Two of these close the tops of a stone polisher's hollow side frames, 80 a year. Each rests on two upright 6 mm plates, 120 mm apart over their outsides and 4,800 mm long, and carries an adjustable rail bed above it. Measured from the inner edge and mid-length, M16 bolts pull the bed down at u = 25 mm, y = ±212, ±686, ±1,160, ±1,634 and ±2,108, and at u = 96, y = ±686 and ±2,108. A levelling screw presses down 50 mm further out than each bolt, with up to 10 kN on one. The inside of the frame can't be reached once it is welded.

Nobody can hold a nut inside the closed frame, so the bar itself has to carry the threads. At 16 mm it gives an M16 bolt one diameter of thread. There are 14 tapped holes, one for each hold-down.

The levelling screws press between the two plates. With 10 kN acting 22 mm from the inner plate's middle, on a span of 114 mm, the moment is 178 N m. If 100 mm of the bar's length shares it, the stress is about 42 MPa, which S235 takes easily.

Flat bar of 120 × 16 mm is a stock size. It is sawn to 4,800 mm, drilled and tapped, so the top runs through in one piece and needs no seam under the rail bed.

CAD program (CadQuery, mm):

```python
"""Top bar."""

import math
import cadquery as cq

SIDE_W = 120
SIDE_HALF = 2400
TOP_BAR_T = 16
POCKETS = 10
POCKET_PITCH = 474
RIB_Y = [(k - POCKETS / 2) * POCKET_PITCH for k in range(POCKETS + 1)]
POCKET_Y = [y + POCKET_PITCH / 2 for y in RIB_Y[:-1]]
LEVELLERS = [(25, y) for y in POCKET_Y] + [(96, y) for y in POCKET_Y[::3]]  # outer row
HOLD_DOWNS = [(u, y - math.copysign(25, y)) for u, y in LEVELLERS]


def make_top_bar():
    return (
        cq.Workplane("XY")
        .box(SIDE_W, 2 * SIDE_HALF, TOP_BAR_T, centered=(False, True, False))
        .faces(">Z")
        .workplane(origin=(0, 0, TOP_BAR_T))
        .pushPoints(HOLD_DOWNS)
        .hole(16)
    )


result = make_top_bar()
```
